We need the fixed blade of a hand shear that cuts mild steel sheet to 4 mm and flat bar to 6 mm.

Datum: the ledge on which the blade stands, at the middle of its length.

- Cutting edge: 45 mm above the ledge, straight, 300 mm long.
- Ledge: 230 mm long; it reaches 8 mm out from the frame plate.
- Frame plate behind: a milled seat with 11 mm through holes at 0 and ±100 mm, 22.5 mm up. A 0.5 mm shim goes between.
- Moving blade: passes 10.2 mm in front of the seat, with a gap of 0.2 mm. Nothing may stand into its path.

Downward load on the edge is up to 42 kN in bar. The blade must come off for sharpening with hand tools. Dust and oil. One per machine, 2,000 machines a year.

Seat, shim and gap leave 9.5 mm for the thickness. The edge must stay sharp on steel, so the blade is O1 tool steel at 58 HRC. It is sawn from flat stock, drilled and countersunk while soft, hardened, then ground on faces, seat and edge.

The section is 45 x 9.5 mm over the full 300 mm. It stands on the ledge, so the screws only clamp it. If 42 kN spreads over 100 mm of the ledge's 8 mm depth, the pressure is 53 MPa.

Three 11 mm holes match the frame. Their 90 degree countersinks are 20.4 mm wide, so M10 countersunk heads lie 0.2 mm below the cutting face, clear of the moving blade. Under each countersink 4.8 mm of straight hole remains, so the screw does not bear on a thin rim.

The top falls away by 4 degrees behind the edge. This relief also leaves a face that can be reground.

The part in FreeCAD (millimetres):

```python
"""Lower blade. The cutting face is z = LOWER_T; y points up, and the ledge is at y = -LOWER_H / 2."""

from math import radians, tan
import FreeCAD as App
import Part
from FreeCAD import Vector

LOWER_T = 9.5
LOWER_L = 300
LOWER_H = 45
LOWER_BEVEL = 4
SCREW_PITCH, SCREW_HOLE_D, SCREW_CSK_D = 100, 11, 20.4  # 90 degree countersinks for ISO 7046 M10
LOWER_DROP = LOWER_T * tan(radians(LOWER_BEVEL))
BLADE_HOLES = [(i * SCREW_PITCH, 0) for i in (-1, 0, 1)]

profile = [
    (-LOWER_H / 2, 0),
    (LOWER_H / 2 - LOWER_DROP, 0),
    (LOWER_H / 2, LOWER_T),
    (-LOWER_H / 2, LOWER_T),
]
points = [Vector(-LOWER_L / 2, y, z) for y, z in profile]
blade = Part.Face(Part.makePolygon(points + points[:1])).extrude(Vector(LOWER_L, 0, 0))

for x, y in BLADE_HOLES:
    blade = blade.cut(Part.makeCylinder(SCREW_HOLE_D / 2, LOWER_T + 2, Vector(x, y, -1)))
    blade = blade.cut(Part.makeCone(0, SCREW_CSK_D / 2, SCREW_CSK_D / 2, Vector(x, y, LOWER_T - SCREW_CSK_D / 2)))

result = blade
Part.show(result)
```
